- Gives the fingers a hold on a microscope objective when it is screwed in or out, possibly with oily hands.
- Sits on a smooth metal barrel, 22 diameter. The free length is 9, with a 23 diameter collar above it.
- Must stay in place in normal handling and come off for cleaning.
- Finger-tight torque only; immersion oil and alcohol wipes are likely.
- Four objectives per microscope and 2,000 microscopes: 8,000 a year.

Oily fingers slip on polished metal, so the band is nitrile rubber, which stands up to oil. A plain ring can be cut from bought tube, which needs no mould even at 8,000 a year.

The bore is 20.9 ± 0.7 mm for a 22 mm barrel. That stretch, 5 percent at the middle size, holds the band in place without glue, yet lets it be rolled off. The stretch alone grips only lightly; the squeeze of the fingers presses the rubber on and carries the torque.

The bore of extruded rubber tube this wide can vary by about 0.7 mm either way. With a bore of 21.6 mm, a band might come out at 22.3 mm, 0.3 mm too wide for the barrel, and slip off. With 20.9 mm, the loosest band is 21.6 mm and still stretches 2 percent, and the tightest, at 20.2 mm, stretches 9 percent, which nitrile rubber takes easily.

The wall is 1.2 mm. Stretched on, the band measures about 24.3 mm across, so it stands some 0.7 mm proud of the collar and the fingers find rubber first. It is 7 mm high and fits within the 9 mm of barrel when pushed up to the collar.

CAD program (FreeCAD, mm):

```python
"""Grip band."""

import FreeCAD as App
import Part
from FreeCAD import Vector

BAND_D = 23.3
BAND_BORE = 20.9  # +/- 0.7 as extruded, so always under the 22 mm barrel
BAND_H = 7

band = Part.makeCylinder(BAND_D / 2, BAND_H)
bore = Part.makeCylinder(BAND_BORE / 2, BAND_H)

result = band.cut(bore)
Part.show(result)
```
